The rear part of the head's left side needs a cover. It hides drives and live parts, gets wiped with disinfectant, and people lean on it. Quantity is 250 a year.

Measure y from the machine's front, z from the floor and x from its middle.
- The frame's outer face is at x 343. It has 5.5 holes for screws from inside at (y, z) = (640, 850), (880, 850), (880, 1040) and (540, 1280).
- The top cover meets this one at x 341. Its line climbs at 45° to y 445, z 1354, then falls to y 965, z 1324. The rear cover, also ending at x 341, lies at y 965.
- In front, a grey cheek ends on a circle of radius 466 about y 105, z 995. Keep a seam of about 2.
- Below, a separate shell ends at z 767 and needs a 6 gap.

Stay within x 420.

A panel this large at 250 a year suits thermoforming: one mould, 3 mm ABS, then trimming and paint.

I form it as a deep tray rather than a flat sheet. Its rim turns in from x 410 to the frame's face at 343, which closes the corner to top and rear and stiffens the panel along those two edges. The rim has 3° of draft for release. The outer edge is rounded to 16 and the corners to 30, so the sheet does not thin sharply and a cloth runs over them.

At the frame the profile follows the line of the top and rear covers exactly, so the surfaces meet flush at a 2 mm seam. The bottom is drawn 40 mm too deep and trimmed at z 773, which gives a clean edge for the 6 mm gap. The front is trimmed to radius 468.

The face has no holes. The frame's screws end in bosses bonded to the inside.

The trimmed front edge has no rim, and its bosses at (y, z) = (540, 1280) and (640, 850) stand 441 apart. Left bare, the sheet gives way by over 10 mm to a lean of 200 N midway between them, even if it draws taut like a band 200 wide, and opens the seam to the cheek. So a strip of the same 3 mm ABS, 63 high and about 540 long, is bent to the edge's curve and bonded on edge to the inside of the face, 4 behind the trim. It ends 1 short of the frame, and a lean lands it there. Where it crosses the frame's window, 155 high, it bends by under 0.2 mm, so the edge goes in by about 1.2 mm. A straight tube from boss to boss would stand some 70 behind the edge at its lower end, and leave that bare. The strip stops at z 805, clear of the head's base plate, which reaches out to x 400 up to z 795.

CAD program (build123d, mm):

```python
"""Upper side left. The brief's x values are distances from the middle; here the left side lies at negative x."""

import math
from functools import cache
from build123d import *

HALF_W, DEPTH = 410, 965  # the front panel lies on y = 0
WALL, DRAFT, EDGE_R = 3, 3, 16  # thermoformed covers
SEAM = 2
SEAM_Z, HEAD_GAP = 770, 6  # the moving seam under the head
RIDGE_Y = 445
RIDGE_Z = 1354
REAR_TOP_Z = 1324
DRUM_Y = 105
DRUM_Z = 995
CHEEK_R = 467  # middle of the seam between this cover and the grey cheek
CORNER_R = 30
OVERHANG = 40
FRAME_X = 340
FRAME_T = 3
BOSS_YZ = [(640, 850), (880, 850), (880, 1040), (540, 1280)]
BOSS_D, BOSS_HOLE = 25, (4.2, 17)  # drilled from the frame's side and tapped M5
RIB_R, RIB_Z, RIB_GAP = CHEEK_R + SEAM / 2 + 4, (805, 1310), 1  # the strip behind the front edge; a lean closes its gap to the frame
CUT = Mode.SUBTRACT


def tan(degrees):
    return math.tan(math.radians(degrees))


def both(size, middle=0):
    return middle - size / 2, middle + size / 2


def outline(*corners):
    """A polygon; a third number rounds that corner."""
    with BuildSketch() as sketch:
        Polygon(*[corner[:2] for corner in corners], align=None)
        for corner in corners:
            if len(corner) > 2:
                fillet(sketch.vertices().sort_by_distance((*corner[:2], 0))[0], corner[2])
    return sketch.sketch


def rectangle(xs, ys, radius=0):
    corners = [(xs[0], ys[0]), (xs[1], ys[0]), (xs[1], ys[1]), (xs[0], ys[1])]
    return outline(*[(*corner, radius) if radius else corner for corner in corners])


def block(xs, ys, zs, mode=Mode.ADD):
    with Locations((sum(xs) / 2, sum(ys) / 2, sum(zs) / 2)):
        Box(abs(xs[1] - xs[0]), abs(ys[1] - ys[0]), abs(zs[1] - zs[0]), mode=mode)


def slab(sketch, plane, span, mode=Mode.ADD):
    """Extrudes a sketch between two levels of a plane."""
    extrude(plane.offset(span[0]) * sketch, span[1] - span[0], dir=plane.z_dir, mode=mode)


BAND_Z = DRUM_Z - CHEEK_R
LOWER_TOP_Z, UPPER_BOTTOM_Z = both(HEAD_GAP, SEAM_Z)
OUTER_X = FRAME_X + FRAME_T
SIDE_PLANE = Plane.YZ.offset(OUTER_X)


def drafted(profile, plane, depth, inset=0, skirt=0):
    """A body that rises from a plane with draft; inset gives the room inside a cover, skirt carries it on below the plane."""
    grow = skirt * tan(DRAFT) - inset
    shape = offset(profile, grow, kind=Kind.INTERSECTION, mode=Mode.PRIVATE) if grow else profile
    return extrude(plane.offset(-skirt) * shape, depth + skirt - inset, dir=plane.z_dir, taper=DRAFT, mode=Mode.PRIVATE)


def tray(profile, plane, depth, edge_r, inset=0, skirt=0):
    with BuildPart() as body:
        add(drafted(profile, plane, depth, inset, skirt))
        fillet(body.faces().sort_by(Axis(plane.origin, plane.z_dir))[-1].edges(), edge_r - inset)
    return body.part


def hollow(body):
    """The wall between a cover's outer body and the room inside it."""
    with BuildPart() as shell:
        add(body())
        add(body(WALL, 1), mode=CUT)
    return shell.part


@cache
def upper_body(inset=0, skirt=0):
    bottom = UPPER_BOTTOM_Z - OVERHANG
    profile = outline((0, bottom, CORNER_R), (DEPTH, bottom, CORNER_R), (DEPTH, REAR_TOP_Z, CORNER_R), (RIDGE_Y, RIDGE_Z, CORNER_R), (0, RIDGE_Z - RIDGE_Y, CORNER_R))
    return tray(profile, SIDE_PLANE, HALF_W - OUTER_X, EDGE_R, inset, skirt)


def cheek_field(grow):
    """What the grey cheek covers of a side."""
    with BuildSketch() as field:
        with Locations((DRUM_Y, DRUM_Z)):
            Circle(CHEEK_R + grow)
        add(rectangle((-OVERHANG, DRUM_Y), (BAND_Z - grow, DRUM_Z)))
    return field.sketch


def side_panel(body, zs, cheek):
    with BuildPart() as panel:
        add(hollow(body))
        block((0, HALF_W + 10), (-10, DEPTH + 10), zs, Mode.INTERSECT)
        slab(cheek_field(-SEAM / 2 if cheek else SEAM / 2), Plane.YZ, (0, HALF_W + 10), Mode.INTERSECT if cheek else CUT)
    return panel.part


def make_upper_side():
    """The sheet with its bonded bosses and rib. All are ABS, and are drawn as one solid."""
    inside = HALF_W - WALL / 2  # bosses and rib are drawn into the sheet, so that they join it
    with BuildPart() as side:
        add(side_panel(upper_body, (UPPER_BOTTOM_Z, RIDGE_Z), False))
        with BuildSketch(Plane.YZ.offset(OUTER_X)):
            with Locations(*BOSS_YZ):
                Circle(BOSS_D / 2)
        extrude(amount=inside - OUTER_X)
        with BuildSketch(Plane.YZ.offset(OUTER_X)):
            with Locations(*BOSS_YZ):
                Circle(BOSS_HOLE[0] / 2)
        extrude(amount=BOSS_HOLE[1], mode=CUT)
        with BuildSketch(Plane.YZ.offset(OUTER_X + RIB_GAP)):
            with Locations((DRUM_Y, DRUM_Z)):
                Circle(RIB_R + WALL)
                Circle(RIB_R, mode=CUT)
            add(rectangle((DRUM_Y, DEPTH), RIB_Z), mode=Mode.INTERSECT)
        extrude(amount=inside - OUTER_X - RIB_GAP)
    return side.part


piece = make_upper_side()
plane = Plane.YZ

with BuildPart() as part:
    add(mirror(piece, about=plane, mode=Mode.PRIVATE))

result = part.part
```
